The rotating outer shell of a direct-drive drone motor: it joins magnets, shaft and blade carrier. 12,000 a year.

Datum: the top face on the axis; depths run down from it.
- Blade carrier: on the top face, four M5 screws at (±12, ±21) mm.
- Shaft: 17.04 mm where it is pressed in, with a 26 mm head on the top face. The upper bearing's inner ring lies at depth 16.
- Steel magnet ring: 146 mm outside, 31 high, its top at depth 15, bonded.
- Stator inside: 138 mm, windings up to depth 12. The air gap is only 0.6 mm.
- Fixed bearing tower: 43 mm across, top at depth 13, with a 31 mm opening.
- Duty: 2,500 rpm, 36 N m peak, 520 N of upward pull.
- The windings need cooling air. Spray and dust get in.

With a 0.6 mm air gap, the magnet seat has to run true to the shaft. I therefore cast the bell in A380 with stock on both seats and turn them in one chucking. At 12,000 a year casting pays for its die, where milling the spokes from solid would not.

The magnet ring slides in from below against a ledge at depth 15, inside a wall about 2.7 mm thick. The top is a 4.5 mm web with six windows, 27 mm long, which let air through to the windings and leave six spokes for the torque.

A hub passes through the tower's opening and stands on the bearing's inner ring, which gives the press fit 16 mm of length. The shaft's head lies over the hub, so the rotor's pull doesn't depend on that fit.

Four bosses deepen the M5 threads to 11 mm and end 2 mm above the tower. The six shallow spots round the outside don't balance the bell: they are alike and evenly spread, and each takes off only 0.03 g. Each bell has to be balanced with its magnets in, by epoxy putty in the corner between web and wall, down to depth 10 at most, which keeps it 2 mm clear of the windings. Paint covers the rest, but not the seats and threads.

CAD program (CadQuery, mm):

```python
"""Motor bell. The origin is on the axis, 103 below the top face, and z points up. With stock, the casting: the seats of magnet ring and shaft are still to be turned."""

import math
import cadquery as cq

RING_D, RING_Z, RING_H = 146, 57, 31
BELL_D, BELL_RIM, BELL_TOP = 151, 49, 103
SEAM_Z, SEAM_W, SEAM_DEPTH, SPOT_Z = 53, 0.8, 0.5, 91  # a fine groove over the bell's rim, and the height of six shallow spots
SHAFT_D = 17
BEARING_W = 10
BEARING_Z = (41, 77)
CARRIER_SCREWS = [(x, y) for x in (-12, 12) for y in (-21, 21)]


def level(z):
    return cq.Workplane("XY", origin=(0, 0, z))


HUB_Z, BELL_WEB = BEARING_Z[1] + BEARING_W, BELL_TOP - 4.5
stock = 0.0

r, seat, bore, ledge = BELL_D / 2, RING_D / 2 + 0.02, SHAFT_D / 2, RING_Z + RING_H
cast = 0.4 * bool(stock)

profile = [
    (seat - stock, BELL_RIM), (r + 0.4, BELL_RIM), (r, BELL_TOP - 3), (r - 3, BELL_TOP),
    (bore - stock - cast, BELL_TOP), (bore - stock, HUB_Z - stock), (11, HUB_Z - stock), (11.2, HUB_Z + 4),
    (14, HUB_Z + 4), (14.3, BELL_WEB - 1.2), (15.5, BELL_WEB), (seat - 3.7, BELL_WEB),
    (seat - 2.5, BELL_WEB - 1.2), (seat - 2, ledge - stock), (seat - stock - cast, ledge - stock),
]
bell = cq.Workplane("XZ").polyline(profile).close().revolve(360, (0, 0, 0), (0, 1, 0))

# Screw bosses under the web
bell = bell.union(level(BELL_WEB + 1).pushPoints(CARRIER_SCREWS).circle(11 / 2).extrude(BELL_TOP - 11 - (BELL_WEB + 1), taper=3))

# Windows between the spokes
outline = (
    cq.Sketch()
    .polygon([(37, -11), (64, -24), (64, 24), (37, 11), (37, -11)])
    .vertices("<X").fillet(3)
    .reset()
    .vertices(">X").fillet(4)
    .reset()
)
window = level(BELL_TOP + 0.1).placeSketch(outline).extrude(BELL_WEB - BELL_TOP - 0.2, taper=3)
for a in range(30, 360, 60):
    bell = bell.cut(window.rotate((0, 0, 0), (0, 0, 1), a))

# Notches around the top edge
bell = bell.cut(level(BELL_TOP + 1).polarArray(r + 0.7, 15, 360, 12).rect(4.6, 5).extrude(-10, taper=3))

if stock:
    bell = bell.cut(level(BELL_TOP).pushPoints(CARRIER_SCREWS).circle(3.8 / 2).extrude(-11, taper=1.5))
else:
    bell = bell.cut(level(SEAM_Z).circle(r + 1).circle(r + 0.4 - SEAM_DEPTH).extrude(SEAM_W))

    # M5 threads, through web and boss
    bell = bell.cut(level(BELL_TOP).pushPoints(CARRIER_SCREWS).circle(5 / 2).extrude(-12.6))

    # Spots, 3 across and 2 deep to the drill's point
    spot = (
        cq.Workplane("XZ", origin=(r, 0, SPOT_Z))
        .polyline([(1, 0), (1, 1.5), (1.5 / math.tan(math.radians(59)) - 2, 1.5), (-2, 0)])
        .close()
        .revolve(360, (0, 0, 0), (1, 0, 0))
    )
    for a in range(0, 360, 60):
        bell = bell.cut(spot.rotate((0, 0, 0), (0, 0, 1), a))

result = bell
```
